Closes a plastic planetary gearbox and carries its motor. Datum: the face toward the gears, on the axis; angles from one screw, counter-clockwise seen from the gears; mm.

- The ring gear above has radius 25.3 and 8 wide ears at radius 27.5, every 120°. Each ear has a radial slot, 5.3 x 5.8 and 1.4 deep, to centre this part. Screws, 2.9 x 25, come from the motor's side.
- Motor: 27.7 across, 70 g, boss 10 x 2.5, two 2.1 holes 16 apart. Its shaft stands 7.7 out and must end 5.2 above the datum. Polarity must be right.
- A cup-shaped holder, radius 15.8, clasps the motor. Its three lugs, 8 wide and 2.5 thick, reach radius 19, start 0.5 below the motor's face and go home by a 35° twist, also counter-clockwise, at 60°, 180° and 300°. A rib on it, to radius 17, must be locked at 116° and released by hand.
- Torque 0.035 N·m. 50,000 yearly.

The shaft sets the thickness: 7.7 - 5.2 = 2.5 mm. The plate is moulded in nylon 6, tough enough for a snap finger.

Hollow dowels, 5.2 mm across, stand 1.2 mm into the ring's slots. They have 0.1 mm of play across and 0.6 mm along the radius, so shrinkage doesn't shift the centre. The screws pass through them.

Two pointed pegs find the motor's holes and take its torque. A raised mark shows which way round it goes.

Three hooks with 3 mm gaps and 2 mm lips take the lugs, and each has an end wall that stops the twist. Beside them hangs a finger, 1.7 mm thick. Its nose ramps over the holder's rib and locks square behind it. That bends it about 0.75 mm at 11.8 mm, a strain of 1.4 %. A tab below the nose frees it by hand. Windows over hooks and nose let the mould open straight, without slides.

The part in FreeCAD (millimetres):

```python
"""Gearbox base. The datum face is at z = -36 (BASE_TOP), the gears are toward +z, the motor is toward -z, and one screw is on +x."""

from math import acos, atan2, cos, degrees, radians, sin, tan

import FreeCAD as App
import Part
from FreeCAD import Vector

WALL, DRAFT, LEAST_DRAFT = 2.5, 1, 0.55
PLAY = 0.2
CLEAR = 3.2
RING_TOP = -20
STAGE = 8
RING_R = 25.3
EAR_R = 27.5
EAR_D = 8
EAR_FILLET = 1
DOWEL_D = 5.2
MOTOR_BOSS = 10
MOTOR_HOLES = 16
HOLDER_R = 15.8
BAYONET_R = 19
BAYONET_W = 8
DETENT_ANGLE = 116
HOOK_NEAR, HOOK_FAR, DETENT_L, DETENT_NOSE, DETENT_W, DETENT_TAB = HOLDER_R + 0.4, BAYONET_R + 0.3, 13, 2.5, 4, 6
BASE_TOP = RING_TOP - 2 * STAGE
MOTOR_FACE = BASE_TOP - WALL
BAYONET_SEAT = MOTOR_FACE - 3
EAR_SEAT = MOTOR_FACE + 1


def polar(r, angle, about=Vector(0, 0, 0)):
    return about + Vector(r * cos(radians(angle)), r * sin(radians(angle)), 0)


def thirds(r, z=0):
    return [polar(r, 120 * k, Vector(0, 0, z)) for k in range(3)]


def post(places, d, z0, z1, draft=0):
    """Round bosses or holes, d across at z0, that narrow by the draft toward z1."""
    height, along = abs(z1 - z0), Vector(0, 0, z1 - z0)
    feet = [place + Vector(0, 0, z0) for place in places]
    if draft:
        tip = d / 2 - height * tan(radians(draft))
        return [Part.makeCone(d / 2, tip, height, foot, along) for foot in feet]
    return [Part.makeCylinder(d / 2, height, foot, along) for foot in feet]


def rectangle(x0, x1, y0, y1, z):
    return Part.makePolygon(
        [Vector(x0, y0, z), Vector(x1, y0, z), Vector(x1, y1, z), Vector(x0, y1, z), Vector(x0, y0, z)]
    )


def block(x0, x1, y0, y1, z0, z1, draft=0):
    height = abs(z1 - z0)
    if draft:
        inset = height * tan(radians(draft))
        foot = rectangle(x0, x1, y0, y1, z0)
        tip = rectangle(x0 + inset, x1 - inset, y0 + inset, y1 - inset, z1)
        return Part.makeLoft([foot, tip], True, True)
    return Part.makeBox(x1 - x0, y1 - y0, height, Vector(x0, y0, min(z0, z1)))


def turned(shape, angle):
    return shape.rotated(Vector(0, 0, 0), Vector(0, 0, 1), angle)


def outline(z, inset=0):
    """The ring with its three ears, moved inward by the inset."""
    # the fillets between ring and ears touch the ring at +-turn and the ear at +-lean
    r, ear = RING_R + EAR_FILLET, EAR_D / 2 + EAR_FILLET
    turn = degrees(acos((r**2 + EAR_R**2 - ear**2) / (2 * r * EAR_R)))
    corner = polar(r, turn)
    lean = degrees(atan2(corner.y, corner.x - EAR_R))

    axis = Vector(0, 0, z)
    ring_r, ear_r, fillet_r = RING_R - inset, EAR_D / 2 - inset, EAR_FILLET + inset
    middle = (turn + lean) / 2
    edges = []
    for k, centre in enumerate(thirds(EAR_R, z)):
        a = 120 * k
        ring_start = polar(ring_r, a - 120 + turn, axis)
        ring_end = polar(ring_r, a - turn, axis)
        ear_start = polar(ear_r, a - lean, centre)
        ear_end = polar(ear_r, a + lean, centre)
        ring_next = polar(ring_r, a + turn, axis)
        fillet_in = polar(fillet_r, a - middle + 180, polar(r, a - turn, axis))
        fillet_out = polar(fillet_r, a + middle + 180, polar(r, a + turn, axis))
        edges += [
            Part.Arc(ring_start, polar(ring_r, a - 60, axis), ring_end).toShape(),
            Part.Arc(ring_end, fillet_in, ear_start).toShape(),
            Part.Arc(ear_start, polar(ear_r, a, centre), ear_end).toShape(),
            Part.Arc(ear_end, fillet_out, ring_next).toShape(),
        ]
    return Part.Wire(edges)


def eared_plate(z0, z1):
    """The gearbox's outline, with a hollow dowel on each ear."""
    inset = abs(z1 - z0) * tan(radians(DRAFT))
    plate = Part.makeLoft([outline(z0), outline(z1, inset)], True, True)
    return plate.fuse(post(thirds(EAR_R), DOWEL_D, z0, z0 + 1.2)).cut(post(thirds(EAR_R), CLEAR, z0 + 1.2, z1))


near, far, half, end = HOOK_NEAR, HOOK_FAR, BAYONET_W / 2, BAYONET_SEAT - 2
pegs = [Vector(0, s * MOTOR_HOLES / 2, 0) for s in (-1, 1)]

hook = block(near, far + 2, -half, half + 2, MOTOR_FACE, end, draft=DRAFT).cut(
    block(near - 1, far, -half - 1, half, MOTOR_FACE, BAYONET_SEAT)
)

# its nose ramps over the holder's rib and locks square behind it; the tab pushes it free
side = DETENT_W / 2 - PLAY
nose_plan = [(near + 2, side), (near, side), (near, side - 0.8), (near + 1.3, -side), (near + 2, -side), (near + 2, side)]
nose = Part.Face(Part.makePolygon([Vector(x, y, MOTOR_FACE - DETENT_L) for x, y in nose_plan])).extrude(
    Vector(0, 0, DETENT_NOSE)
)
finger = block(
    near + 1.1, near + 2.8, -DETENT_W / 2, DETENT_W / 2, MOTOR_FACE, MOTOR_FACE - DETENT_L - DETENT_TAB, draft=LEAST_DRAFT
).fuse(nose)

# windows for the steel that forms the hooks and the detent
hook_window = block(near, far, -half, half, BASE_TOP, MOTOR_FACE)
detent_window = block(near - 0.3, near + 1.1, -DETENT_W / 2, DETENT_W / 2, BASE_TOP, MOTOR_FACE)

base = (
    eared_plate(BASE_TOP, MOTOR_FACE)
    .cut(post(thirds(EAR_R), EAR_D + 1.5, MOTOR_FACE, EAR_SEAT))
    .cut(post([Vector(0, 0, 0)], MOTOR_BOSS + PLAY, BASE_TOP, MOTOR_FACE))
    .fuse(post(pegs, 1.95, MOTOR_FACE, MOTOR_FACE - 1.8))
    .fuse(post(pegs, 1.95, MOTOR_FACE - 1.8, MOTOR_FACE - 2.8, draft=30))
    # the motor drops onto the points when its red tag faces the mark
    .fuse(block(HOLDER_R + 4.5, HOLDER_R + 7, -0.6, 0.6, MOTOR_FACE, MOTOR_FACE - 0.4))
)
for angle in (60, 180, 300):
    base = base.cut(turned(hook_window, angle)).fuse(turned(hook, angle))
base = base.cut(turned(detent_window, DETENT_ANGLE)).fuse(turned(finger, DETENT_ANGLE))

result = base.removeSplitter()
Part.show(result)
```
